- Closes the back of a washed-down servo motor over its encoder and wiring, and carries the cable connector.
- Datum: the housing's rear face and the shaft axis, y up.
- Housing: 88 mm across the flats, 77 mm bore, M4 threads at (±40, 23.4) and (±23.4, −40). Its sides are grooved lengthwise, in to x = ±40.9 at y = ±17. The joint must be watertight to IP67.
- Encoder: 36 mm across, ends 22.2 mm behind the datum; its sensor lead loops back to 30 mm. A loop of leads runs round it at 27 mm radius, and passes (27, 0) 8.5 to 13.5 mm behind the datum.
- Connector foot: 21 mm square on a flat 42.6 mm above the axis, centred 19 mm behind the datum. Four M2.5 screws at 15.8 mm pitch reach 3.8 mm in. The leads need a 12 mm hole, and a 14 × 1.5 O-ring seals round it.
- Earth: two M4 ring terminals on bare metal; the screw reaches 5.9 mm.
- M6 screws and their driver pass along the corners, on a 100 mm circle.
- 3,000 a year.

A hollow, closed shape at 3,000 a year suits die casting in A380. Milled from solid, most of the block would become chips. The sides draw in toward the back so the casting leaves the die, and the back wall is 3 mm thick.

Only the working faces are cut. The rim is milled flat and grooved 2 × 1.1 mm for a 1.5 mm O-ring, which is squeezed 27% when metal meets metal. Four lips, 3.2 mm high and 76.9 mm across, centre the cover in the housing's bore.

Under the connector's flat the wall thickens into a boss. The M2.5 holes are 4.5 mm deep and leave at least 2.2 mm below them, so no screw opens a leak. The outer corners are stepped in for the M6 driver.

A second boss inside, at (27, 0), is milled bare for the earth terminals and tapped 7.2 mm deep. The back carries a raised octagon in two fields, 40 mm across and 0.5 mm high.

The part in CadQuery (millimetres):

```python
"""Rear cover. Its rim lies at z = 0, on the housing's rear face, and its back toward -z. HOUSING_END, REAR_Z and SWIVEL_Z are counted from the motor's front face."""

import math
import cadquery as cq

HALF = 44                                   # half the width across the flats
SCREW_A, SCREW_B = 40, 23.4                 # how far each of the four screws lies from the two axes
REAR_REGISTER_D = 77                        # the housing's bore, which centres the cover
M4_CLEAR, LEAD_IN = 4.5, 0.5
FLANGE_T = 10
HOUSING_L = 96
LAND, LEDGE = 28, 27.6                      # wall and floor of the corner channels
LAND_R, CHANNEL_R, RIB_R = 2.5, 6.5, 1
HOUSING_END = -FLANGE_T - HOUSING_L
COVER_Z, REAR_Z, RIM_STOCK = HOUSING_END, -139.5, 0.4
COVER_L = COVER_Z - REAR_Z
EAR_T, EAR_TAPER = 5.2, 0.15
COVER_TAPER, TOP_TAPER, LEDGE_TAPER, SCALLOP_TAPER = 3.5, 1.2, 4.3, 1.9
SCALLOP_A, SCALLOP_B = 35.8, 17             # wall and floor of the scallop behind each screw
COVER_EDGE_R, COVER_WALL = 2, 3
FLOOR_RISE = 4                              # toward the back, channels and scallops flatten into one slope
ROOM_TOP = 39.3                             # the hollow at the rim and at its floor: right halves
ROOM_RIM = [(23.6, ROOM_TOP, 3.3), (23.6, 28.6, 6), (38.2, 6, 8), (36.2, -23.3, 2.5), (28.2, -23.3, 6), (6, -38.2, 8)]
ROOM_FLOOR = [(21.4, 38.1, 3.3), (21.4, 27, 6), (37, 3, 8), (35, -20.9, 2.5), (26.6, -20.9, 6), (3, -37, 8)]
RIM_GROOVE_W = 2
RIM_GROOVE_DEPTH = 1.1
RIM_PATH = [(25.8, 41.5, 5.5), (25.8, 30.8, 8.7), (40.6, 16, 25), (40.6, -4, 30), (38.7, -25.5, 4.2), (31.1, -25.5, 8.7), (16, -40.6, 25)]     # its middle line
LIP_IN, LIP_PLAY, LIP_ARC, LIP_H = 36, 0.1, 14, 3.2         # four pilot lips
BOND_AT, BOND_D, BOND_Z, BOND_THREAD = (27, 0), 9.5, -22, 7.2       # the cover's earth boss, left bare
EMBLEM_W, EMBLEM_CORNER, EMBLEM_H, EMBLEM_BAR = 40, 11, 0.5, 9.5
COVER_SCREWS = [(SCREW_A, SCREW_B), (-SCREW_A, SCREW_B), (-SCREW_B, -SCREW_A), (SCREW_B, -SCREW_A)]
SWIVEL_Z, SEAT_Y, SEAT_W, SEAT_R = -125, 42.6, 22, 2.2
LEAD_HOLE, FOOT_THREAD = 12, 4.5
BOSS_W, BOSS_Y, BOSS_DRAFT = 23, 35.2, 0.8  # under the seat, so that the foot's screw holes stay blind
FOOT_PITCH = 15.8
CAST_STOCK = 0.5


def polar(radius, angle):
    return radius * math.cos(math.radians(angle)), radius * math.sin(math.radians(angle))


def both_sides(half):
    """Corners (x, y, radius) of the right half, followed by their mirror images."""
    return half + [(-x, y, r) for x, y, r in reversed(half)]


def both_ends(half):
    """Corners (x, y, radius) of the upper half, followed by their mirror images."""
    return half + [(x, -y, r) for x, y, r in reversed(half)]


def outline(corners, z=0):
    """A closed wire at height z through corners (x, y, radius)."""
    points = [c[:2] for c in corners]
    clockwise = sum(a[0] * b[1] - a[1] * b[0] for a, b in zip(points, points[1:] + points[:1])) < 0
    points = points[::-1] if clockwise else points
    face = cq.Face.makeFromWires(cq.Wire.makePolygon([cq.Vector(x, y, 0) for x, y in points], close=True))
    for x, y, radius in corners:
        if radius:
            corner = min(face.Vertices(), key=lambda v: math.dist(v.toTuple(), (x, y, 0)))
            face = face.fillet2D(radius, [corner])
    return face.outerWire().moved(cq.Location(cq.Vector(0, 0, z)))


def sector(inner, outer, middle, arc, z=0):
    """The outline of a piece of a ring, arc degrees long about the angle middle."""
    start, end = middle - arc / 2, middle + arc / 2
    return (
        cq.Workplane("XY", origin=(0, 0, z))
        .moveTo(*polar(inner, start))
        .threePointArc(polar(inner, middle), polar(inner, end))
        .lineTo(*polar(outer, end))
        .threePointArc(polar(outer, middle), polar(outer, start))
        .close()
        .val()
    )


def drawn_in(corners, amount):
    """Clockwise corners (x, y, radius), each moved in by amount from both its sides."""
    moved = []
    for before, (x, y, radius), after in zip(corners[-1:] + corners[:-1], corners, corners[1:] + corners[:1]):
        a = cq.Vector(x - before[0], y - before[1], 0).normalized()
        b = cq.Vector(after[0] - x, after[1] - y, 0).normalized()
        step = (a + b) * (amount / (1 + a.dot(b)))
        moved.append((x + step.y, y - step.x, radius and radius + amount * math.copysign(1, a.cross(b).z)))
    return moved


def ear_corners(taper):
    flat, land, ledge = HALF - taper, LAND - taper, LEDGE - taper
    return both_sides(both_ends([(land, flat, LAND_R), (land, ledge, CHANNEL_R), (flat, ledge, RIB_R)]))


def cover_corners(side, top, channel, scallop, soft, rise):
    """The cover's outline behind the ears, drawn in by so much at sides and bottom, at the top, and at the floors of channels and scallops, which slope by rise."""
    flat, land, ledge, wall, floor = HALF - side, LAND - side, LEDGE - channel, SCALLOP_A - side, SCALLOP_B - scallop
    cusp = RIB_R + soft
    return both_sides([(land, HALF - top, LAND_R + soft), (land, ledge + rise, CHANNEL_R + soft), (wall, ledge, cusp), (wall, floor + 0.7 * rise, 5 - soft / 2), (flat, floor, cusp),
                       (flat, -ledge, cusp), (land + rise, -ledge, CHANNEL_R + soft), (land, -wall, cusp), (floor + 0.7 * rise, -wall, 5 - soft / 2), (floor, -flat, cusp)])


def boss_corners(draft):
    return both_sides([(BOSS_W / 2 + 5, ROOM_TOP + 1.5 + draft, 0), (BOSS_W / 2, BOSS_Y + draft, 2)])


LIP_ANGLES = [math.degrees(math.atan2(y, x)) for x, y in COVER_SCREWS]
LIP_OUT = (REAR_REGISTER_D - LIP_PLAY) / 2


def cover_casting():
    back = cover_corners(COVER_TAPER, TOP_TAPER, LEDGE_TAPER, SCALLOP_TAPER, 1.4, FLOOR_RISE)
    body = cq.Solid.makeLoft([outline(cover_corners(*[EAR_TAPER] * 4, 0, 0), -EAR_T), outline(back, COVER_EDGE_R - COVER_L)], True)
    rounding = [polar(COVER_EDGE_R, angle) for angle in (0, 30, 60, 90)]
    edge = cq.Solid.makeLoft([outline(drawn_in(back, COVER_EDGE_R - out), COVER_EDGE_R - COVER_L - down) for out, down in rounding])
    ears = cq.Solid.makeLoft([outline(ear_corners(0), RIM_STOCK), outline(ear_corners(EAR_TAPER), -EAR_T)], True)
    cover = cq.Workplane(obj=body).union(edge).union(ears)

    half, cut = EMBLEM_W / 2, EMBLEM_W / 2 - EMBLEM_CORNER
    slope = half + cut - EMBLEM_BAR
    emblem_draft = EMBLEM_H * math.tan(math.radians(20))
    for field in ([(cut, half, 3), (slope - 0.8, EMBLEM_BAR + 0.8, 0.8)], [(half, EMBLEM_BAR - 0.8, 1.5), (half, -cut, 3), (cut, -half, 3)]):
        corners = both_sides(field)
        cover = cover.union(cq.Solid.makeLoft([outline(corners, -COVER_L), outline(drawn_in(corners, emblem_draft), -COVER_L - EMBLEM_H)], True))

    floor_z = COVER_WALL - COVER_L
    hollow = cq.Solid.makeLoft([outline(both_sides(ROOM_RIM), RIM_STOCK), outline(both_sides(ROOM_FLOOR), floor_z)], True)
    foot_boss = cq.Solid.makeLoft([outline(boss_corners(0), floor_z), outline(boss_corners(BOSS_DRAFT), SWIVEL_Z - COVER_Z + BOSS_W / 2)], True)
    bond_boss = cq.Solid.makeCone(BOND_D / 2 + 0.5, BOND_D / 2, BOND_Z + CAST_STOCK - floor_z, cq.Vector(*BOND_AT, floor_z))
    room = cq.Workplane(obj=hollow).cut(foot_boss).cut(bond_boss).faces("<Z").edges().fillet(1.5)
    cover = cover.cut(room)

    for angle in LIP_ANGLES:                                                        # pilot lips
        cover = cover.union(cq.Solid.makeLoft([sector(LIP_IN, LIP_OUT + CAST_STOCK, angle, LIP_ARC, RIM_STOCK), sector(LIP_IN + 0.25, LIP_OUT + CAST_STOCK - 0.2, angle, LIP_ARC - 0.8, LIP_H)], True))
    return cover


rim_turning = (
    cq.Workplane("XZ")
    .polyline([(LIP_OUT, 0), (LIP_OUT, LIP_H - LEAD_IN), (LIP_OUT - LEAD_IN, LIP_H), (2 * HALF, LIP_H), (2 * HALF, 0)])
    .close()
    .revolve(360, (0, 0, 0), (0, 1, 0))
)
rim_groove = (
    cq.Workplane("XY")
    .newObject([outline(drawn_in(both_sides(RIM_PATH), -RIM_GROOVE_W / 2)), outline(drawn_in(both_sides(RIM_PATH), RIM_GROOVE_W / 2))])
    .toPending()
    .extrude(-RIM_GROOVE_DEPTH)
)
bond = cq.Workplane("XY", origin=(*BOND_AT, BOND_Z))
screw_holes = cq.Workplane("XY").pushPoints(COVER_SCREWS).circle(M4_CLEAR / 2).extrude(2 * COVER_L, both=True)
seat = cq.Plane(origin=(0, SEAT_Y, SWIVEL_Z - COVER_Z), xDir=(0, 0, 1), normal=(0, 1, 0))

cover = (
    cover_casting()
    .cut(rim_turning)
    .cut(rim_groove)
    .cut(bond.circle(BOND_D / 2 + 0.25).extrude(1))
    .cut(cq.Workplane("XY", origin=(*BOND_AT, BOND_Z)).circle(2).extrude(-BOND_THREAD))         # M4
    .cut(screw_holes)
    .cut(cq.Workplane(seat).rect(SEAT_W, SEAT_W).extrude(2).edges("|Y").fillet(SEAT_R))
    .cut(cq.Workplane(seat).circle(LEAD_HOLE / 2).extrude(BOSS_Y - SEAT_Y))
    .cut(cq.Workplane(seat).rarray(FOOT_PITCH, FOOT_PITCH, 2, 2).circle(1.25).extrude(-FOOT_THREAD))     # M2.5
)

result = cover
```
